- Fixed journal on which a lift bar and its gear swing together, through 72° at up to 180° a second.
- Datum: the outer face of an aluminium bracket. An M3 screw through bracket and part clamps the part there, with a 9 mm washer at the outer end.
- The swinging stack begins 2 mm from the datum and is 14 mm long: flange, bar, gear, flange. It must never be clamped.
- Its two plastic bushes measure 5.04 mm inside when pressed in. Each has a 4 mm long barrel.
- Worst load: 180 N across the axis, taken 12 mm from the datum.
- Runs dry, indoors.
- Make one a year.

The screw must clamp something solid while the stack stays free. A steel sleeve does this: a 9 mm collar, 2 mm long, keeps the stack off the bracket, and the journal beyond it is 14.2 mm long. The washer closes on the sleeve's end and leaves the stack 0.2 mm of play.

The journal is 4.95 mm across for the 5.04 mm bushes, and the bore is 3.2 mm for the screw. That leaves a wall of 0.9 mm, so the material matters. At the collar, 180 N acts on a 10 mm lever: 1,800 N mm on a modulus of 9.8 mm³ gives 183 MPa. Drawn 11SMnPb30 yields at about twice that, and it turns cleanly to a smooth journal.

A 0.3 mm chamfer at the end leads the sleeve into the bushes.

The model, in CadQuery:

```python
"""Drive sleeve."""

import cadquery as cq

THICK_WALL = 3
CHANNEL_X = 59
CHANNEL_FACE = CHANNEL_X + THICK_WALL
BAR_X = 65
BAR_T = 6
BUSH = (5, 7, 5, 11, 1)
JOURNAL, SLEEVE_BORE, COLLAR_D, END_PLAY = 4.95, 3.2, 9, 0.2
GEAR_T = 6
HEAD_HALF = 59
LINK_T = 4
LINK_COLLAR = 1
SLEEVES = {
    "Low sleeve": (BAR_X - BUSH[4] - CHANNEL_FACE, BUSH[4] + BAR_T + END_PLAY),
    "Drive sleeve": (BAR_X - BUSH[4] - CHANNEL_FACE, 2 * BUSH[4] + BAR_T + GEAR_T + END_PLAY),
    "High sleeve": (BAR_X - BUSH[4] - HEAD_HALF, BUSH[4] + BAR_T + END_PLAY),
    "Link sleeve": (LINK_COLLAR, LINK_T + END_PLAY),
}

name = "Drive sleeve"

collar, journal = SLEEVES[name]
sleeve = (
    cq.Workplane("XY")
    .circle(COLLAR_D / 2)
    .extrude(collar)
    .faces(">Z")
    .workplane()
    .circle(JOURNAL / 2)
    .extrude(journal)
    .faces(">Z")
    .edges()
    .chamfer(0.3)
    .faces(">Z")
    .workplane()
    .hole(SLEEVE_BORE)
)

result = sleeve
```
